A processor under a drone's main board gives off 2.2 W in air of up to 40 °C, and this piece must carry the heat into a vented space below. Measured from the processor's middle on the board's underside, the chip is 11 x 11 mm and 1.2 mm high and is covered by a 1 mm silicone pad that wants squeezing by a quarter; the board has 1.6 mm holes at (±15.5, ±10.5), and sockets at (±16.8, -4), at (-8.2, -15.6) and in a row from x = -2.6 to 9.4 at y = -14.9 need 3 mm free around them. The space ends 8.6 mm below the board and 13 mm behind the chip's middle, every gram counts, and 60,000 are needed a year.

The pad sets the height: 1.2 mm of chip and 0.75 mm of squeezed pad put the plate 1.95 mm below the board. Four cast bosses of that height stand at the screw holes, so tightening the screws can't crush the pad further.

The plate is 35.4 x 25.4 x 1.1 mm, with a notch in front and a bay at each side for the sockets.

Below hang 36 short fins, 1.3 mm thick and 3.5 mm deep, in nine lines. Gaps of 2.4 mm across the lines let air in from any side. Plate and fins offer about 20 cm²; at an assumed 30 W/m²K, 2.2 W warms them by 37 K, to be tested.

Die casting in A380 gives fins and bosses in one shot, with the fins drafted 2.5° to release. Only the screw holes are drilled. The whole reaches 6.55 mm below the board, so air can pass beneath.

The part in CadQuery (millimetres):

```python
"""Heat sink."""

import math
import cadquery as cq

DRAFT = 1.0
CLEAR = 1.6
MAIN_HOLES = [(x, y) for x in (15.5, -15.5) for y in (-8.5, 12.5)]
SOC_AT = (0, 2)
SINK, SINK_T, SINK_GAP, SINK_FINS, SINK_PITCH, SINK_FIN, SINK_BOSS = (35.4, 25.4), 1.1, 1.95, 9, 2.9, (1.3, 3.5), 4.2
SINK_ROWS, SINK_CROSS = 4, 2.4  # each fin is broken by cross slots
SINK_NOTCH, SINK_BAY = (12.6, -11.2), (13.6, -7.6, 0)  # from the processor's middle: they leave the gimbal's and the antennas' sockets free


def tan(degrees):
    return math.tan(math.radians(degrees))


def sink_blank(holes):
    """z = 0 is the board's underside; the fins hang down."""
    under = -SINK_GAP - SINK_T
    (x, y), (notch, front), (bay, near, far) = (size / 2 for size in SINK), SINK_NOTCH, SINK_BAY

    notch_tool = cq.Workplane("XY", origin=(0, -y, 0)).box(2 * notch, 2 * (y + front), 10)
    bay_tools = (
        cq.Workplane("XY")
        .pushPoints([(x, (near + far) / 2), (-x, (near + far) / 2)])
        .box(2 * (x - bay), far - near, 10)
    )
    plate = (
        cq.Workplane("XY", origin=(0, 0, under))
        .rect(*SINK)
        .extrude(SINK_T)
        .edges("|Z")
        .fillet(2)
        .cut(notch_tool)
        .cut(bay_tools)
    )
    plate = plate.edges("|Z").filter(lambda e: abs(abs(e.Center().x) - notch) < 0.01).fillet(0.5)
    plate = plate.edges("|Z").filter(lambda e: near - 0.01 < e.Center().y < far + 0.01).fillet(1)

    boss = cq.Solid.makeCone(
        SINK_BOSS / 2, SINK_BOSS / 2 - SINK_GAP * tan(3 * DRAFT), SINK_GAP, pnt=cq.Vector(0, 0, -SINK_GAP)
    )
    bosses = cq.Workplane("XY").pushPoints(holes).eachpoint(lambda loc: boss.moved(loc))

    step = (y - front - 1 + SINK_CROSS) / SINK_ROWS
    width, length = SINK_FIN[0], step - SINK_CROSS
    narrowing = 2 * SINK_FIN[1] * tan(2.5 * DRAFT)
    fin = (
        cq.Workplane("XY", origin=(0, 0, under))
        .rect(width, length)
        .workplane(offset=-SINK_FIN[1])
        .rect(width - narrowing, length - narrowing)
        .loft(ruled=True)
        .val()
    )
    fins = (
        cq.Workplane("XY", origin=(0, (front + y) / 2, 0))
        .rarray(SINK_PITCH, step, SINK_FINS, SINK_ROWS)
        .eachpoint(lambda loc: fin.moved(loc))
    )
    return plate.union(bosses).union(fins)


holes = [(x, y - SOC_AT[1]) for x, y in MAIN_HOLES]
result = sink_blank(holes).copyWorkplane(cq.Workplane("XY")).pushPoints(holes).hole(CLEAR)
```
